Three camera units stand side by side on a shelf in a drone's gimbal. Design the shelf. Origin under the pitch axis, x across, y toward the back.

It spans from a front plate, 2 mm thick with its inner face at y = −45, to a back plate, 3 mm thick with its inner face at y = 27. Both have slots for 10 mm tabs at x = −72, 0 and 72, made for a 3 mm sheet. Halfway it passes through a window 214 mm wide.

The units sit at x = −73, −20 and 62. Each has a 1/4-20 UNC socket at y = −26 and a 4 mm pin, 2.5 mm long, at y = 2. The units at x = −73 and −20 reach forward to y = −44, the third to y = −34. The front plate rises 5 mm above the shelf's top. The screws are 7.5 mm long with 11 mm heads and must reach 4.5 mm into the sockets. For balance, each unit has to shift 5 mm forward and 7 mm back without turning.

Together they weigh up to 1.2 kg, 25 N at full thrust. 40 a year.

The 7.5 mm screw less its 4.5 mm reach leaves 3 mm, the thickness that the plates' slots expect too. The load is light: 25 N in the middle of a 77 mm span is 0.48 N m, spread over a sheet 188 mm wide. I therefore rout it from 3 mm phenolic laminate.

Under each unit are two slots in line, each with 12 mm of travel. The front one, 6.8 mm wide, takes the camera screw, whose head still bears 2 mm on either side. The rear one is 4.2 mm wide and guides the pin, so a unit slides fore and aft but stays square.

With the front plate at y = −45, the units at x = −73 and −20 would meet it after 1 mm, 4 mm short of their forward travel. The shelf's front edge therefore lies at y = −50, which leaves them 1 mm to spare at full travel. I ask the front plate's designer to move that plate 5 mm forward to match, and to lengthen the parts that space it from the one with the window by as much.

Three tabs in front are 2 mm long and three behind 3 mm, to match the two plates. Small reliefs at their roots let the edges seat, and adhesive holds the joints.

CAD program (build123d, mm):

```python
"""Camera tray. Slotted, so that each camera slides until the cage balances from front to back."""

from build123d import *

PLATE, THICK = 2, 3
TAB = 10
RELIEF = 1
CAGE_POST, FRONT_POST = 35, 40
CAGE_FRONT = -50  # clears the two deepest cameras when they slide fully forward
CAGE_REAR = CAGE_FRONT + FRONT_POST + PLATE
CAGE_INSIDE = CAGE_REAR + CAGE_POST
TRAY_X = 94
TRAY_TABS = (-72, 0, 72)
CAMERA_X = -20
THERMAL_X = 62
RECORDER_X = -73
CAMERA_SCREW_Y, CAMERA_PIN_Y, CAMERA_SLIDE = -26, 2, (-5, 7)  # 1/4-20 UNC tripod screw and a 4 mm pin


def tabs(places, length):
    """Tabs on an edge, each (x, y, the angle it points to), with reliefs at their roots for the cutter."""
    with Locations(*[Location((x, y), angle) for x, y, angle in places]):
        Rectangle(length, TAB, align=(Align.MIN, Align.CENTER))
        with Locations((0, TAB / 2 + RELIEF), (0, -TAB / 2 - RELIEF)):
            Circle(RELIEF, mode=Mode.SUBTRACT)


front, rear = CAGE_FRONT, CAGE_INSIDE
with BuildPart() as tray:
    with BuildSketch():
        with Locations((0, (front + rear) / 2)):
            Rectangle(2 * TRAY_X, rear - front)
        tabs([(x, front, -90) for x in TRAY_TABS], PLATE)
        tabs([(x, rear, 90) for x in TRAY_TABS], THICK)
        for y, width in ((CAMERA_SCREW_Y, 6.8), (CAMERA_PIN_Y, 4.2)):
            with Locations(*[(x, y + sum(CAMERA_SLIDE) / 2) for x in (CAMERA_X, THERMAL_X, RECORDER_X)]):
                SlotCenterToCenter(CAMERA_SLIDE[1] - CAMERA_SLIDE[0], width, rotation=90, mode=Mode.SUBTRACT)
    extrude(amount=THICK)

result = tray.part
```
